A rider's hand rests on this for an hour a day, bare or gloved, often in rain. It covers each end of a bicycle's flat handlebar, a 22.2 mm aluminium tube that is cut off square and open.

Measured inward from the bar's end, the brake lever's clamp begins at 124 mm. Nothing limits it outward except good sense about width. It must not creep or twist when the rider pulls on it or leans 300 N on it, and a fall must not leave the bare tube end exposed. It should go on without tools beyond air or a wetting fluid, and no fastener may be felt by the hand. Sun, sweat and frost all apply. Two per bicycle make 40,000 a year.

Rubber does the holding and the cushioning in one piece. The bore is 21.6 mm for a 22.2 mm bar, so the grip is stretched by nearly 3% all along its length and clings without glue or a clamp.

The bore is 122 mm deep, which stops 2 mm short of the brake clamp. The outer end is closed by 3 mm of rubber over the sharp tube end.

Outside it is 30 mm across at both ends and 28.6 mm between them. The low collars tell the hand where the grip stops. The rubber is 3.5 mm thick under the palm before stretching.

It is pressed between two mould halves over a core pin. The pin draws out of the open end. The halves part along the grip's length, so the collars are no undercut.

The part in CadQuery (millimetres):

```python
"""Grip."""

import cadquery as cq

GRIP_D, GRIP_BORE, GRIP_L, GRIP_END = 30, 21.6, 122, 3

r = GRIP_D / 2

profile = (
    cq.Sketch()
    .polygon([
        (0, 0),
        (GRIP_BORE / 2, 0),
        (GRIP_BORE / 2, -GRIP_L),
        (r, -GRIP_L),
        (r, 6 - GRIP_L),
        (r - 0.7, 8 - GRIP_L),
        (r - 0.7, -7),
        (r, -5),
        (r, GRIP_END),
        (0, GRIP_END),
        (0, 0),
    ])
    # outer corners below the end cap
    .vertices(cq.selectors.BoxSelector((r - 1, -GRIP_L - 1, -1), (r + 1, -4, 1)))
    .fillet(1)
    .reset()
    # rim of the end cap
    .vertices(">X and >Y")
    .fillet(2.5)
    .reset()
)

result = cq.Workplane("XZ").placeSketch(profile).revolve(360, (0, 0, 0), (0, 1, 0))
```
